Design the cross foot for a gym machine, two per machine and 4,000 a year. It bolts to a 165 x 50 mm end plate, 6 mm thick, on the machine's base, with two horizontal M12 bolts 125 mm apart at mid-height, each in an 18 mm spacer; a plastic cap with a 72 mm long sole pushes into either end and adds 33 mm there, and the width over the caps may not pass 750 mm. At worst one foot carries the user, plates and machine, 2.7 kN in all, on a hard indoor floor.

Stiff tube on two end soles is all this needs: 75 x 50 x 2 mild steel, laid with the 75 mm side flat so that its 50 mm height matches the end plate. At 580 mm long it measures 646 mm over the caps.

With 1.35 kN on each sole, about 190 mm outside the bolt, the bending moment is 257 Nm. That is some 32 MPa, and the bolt holes sit at mid-height, where they cost little strength.

The weak point is the bolts, which would crush a 2 mm tube when tightened. So the inner wall has 13 mm holes, and the outer wall is opened to 18.5 mm. The spacers pass through the outer wall and stand on the inner one, and the clamping force never bends the tube.

It is sawn square, drilled in a jig and powder coated.

The model, in FreeCAD:

```python
"""Foot, drawn on end: its length runs along z, its height along y, and the outer wall is at -x."""

import FreeCAD as App
import Part
from FreeCAD import Vector

WALL = 2
CORNER = 4  # tube corners are round as rolled
TUBE_W, TUBE_H = 75, 50
M12_HOLE = 13
FIT_UP = 0.5  # a hole is so much larger than the tube or pin that goes in it
FOOT_L = 580
FOOT_BOLTS = 125
SPACER_D = 18
FOOT_HOLES = [s * FOOT_BOLTS / 2 for s in (-1, 1)]


def rounded_bar(w, h, length, radius):
    bar = Part.makeBox(w, h, length, Vector(-w / 2, -h / 2, -length / 2))
    long_edges = [e for e in bar.Edges if abs(e.tangentAt(e.FirstParameter).z) > 0.99]
    return bar.makeFillet(radius, long_edges)


def box_section(w, h, length, wall=WALL):
    outer = rounded_bar(w, h, length, CORNER)
    inner = rounded_bar(w - 2 * wall, h - 2 * wall, length, CORNER - wall)
    return outer.cut(inner)


foot = box_section(TUBE_W, TUBE_H, FOOT_L)
for z in FOOT_HOLES:
    start = Vector(-TUBE_W / 2, 0, z)
    bolt_hole = Part.makeCylinder(M12_HOLE / 2, TUBE_W, start, Vector(1, 0, 0))
    spacer_hole = Part.makeCylinder((SPACER_D + FIT_UP) / 2, 2 * WALL, start, Vector(1, 0, 0))
    foot = foot.cut(bolt_hole).cut(spacer_hole)

result = foot
Part.show(result)
```
